A track roller turns on its own bearings and sleeve; this fixed axle ties it between two plates. Datum: the roller's middle.

- Plates: inner faces x ±42, 6 mm thick, holes 16.3 mm.
- Sleeve between them, bore 16.2 mm, out to x ±41.35.
- At each end a 5 mm washer with a 13 mm hole, then an M12 locknut 14.4 mm high, tightened to 35 N m, draws the plates onto the roller.
- Bearings centred at x ±30.85 carry up to 3.7 kN together.
- The axle goes in from one side, through both plates and the sleeve, often blind.
- Nothing beyond x ±80.
- Mud and water; must come out again after years.
- 3,000 a year.

Bright C45 bar of 16 mm already fits the plates and the sleeve, so only the ends are turned.

Each bearing passes on 1.85 kN, about 12.7 mm from where the axle bears in its plate. That is 23 N m on 402 mm³, or 58 MPa. The nuts load it more: 35 N m on M12 gives about 14.6 kN, which is 210 MPa in the 9.4 mm thread relief.

The full diameter ends at x ±45, halfway through the plate. A 45° cone then leads down to the thread's diameter at ±47, so the end finds its way through the sleeve and the far plate. It also keeps the shoulder inside the plate's outer face at ±48, so the washer clamps the plate and not the axle.

The ends are at x ±71, 3.6 mm past the nuts. Zinc plating helps the axle come out again.

The part in CadQuery (millimetres):

```python
"""Roller axle. It lies along z here, which is the brief's x; z = 0 is the roller's middle."""

import cadquery as cq

PLATE = 6
BEAM_GAP = 84
AXLE_D = 16
AXLE_THREAD = 12
AXLE_END = 24
AXLE_RELIEF = (9.4, 3.5)


def axle_shoulder(gap):
    return gap / 2 + PLATE - 1


def turned(profile):
    """A round piece, from the (radius, height) corners of its half section."""
    return cq.Workplane("XZ").polyline(profile).close().revolve(360, (0, 0), (0, 1))


def both_ends(half):
    """A profile that is the same above and below its middle."""
    return half + [(r, -z) for r, z in reversed(half)]


gap = BEAM_GAP

shoulder, (neck, relief) = axle_shoulder(gap), AXLE_RELIEF
seat, thread, end = AXLE_D / 2, AXLE_THREAD / 2, shoulder + AXLE_END

result = turned(both_ends([
    (seat, shoulder - (seat - thread)),
    (thread, shoulder),
    (neck / 2, shoulder),
    (neck / 2, shoulder + relief),
    (thread, shoulder + relief),
    (thread, end - 1.5),
    (thread - 1.5, end),
    (0, end),
]))
```
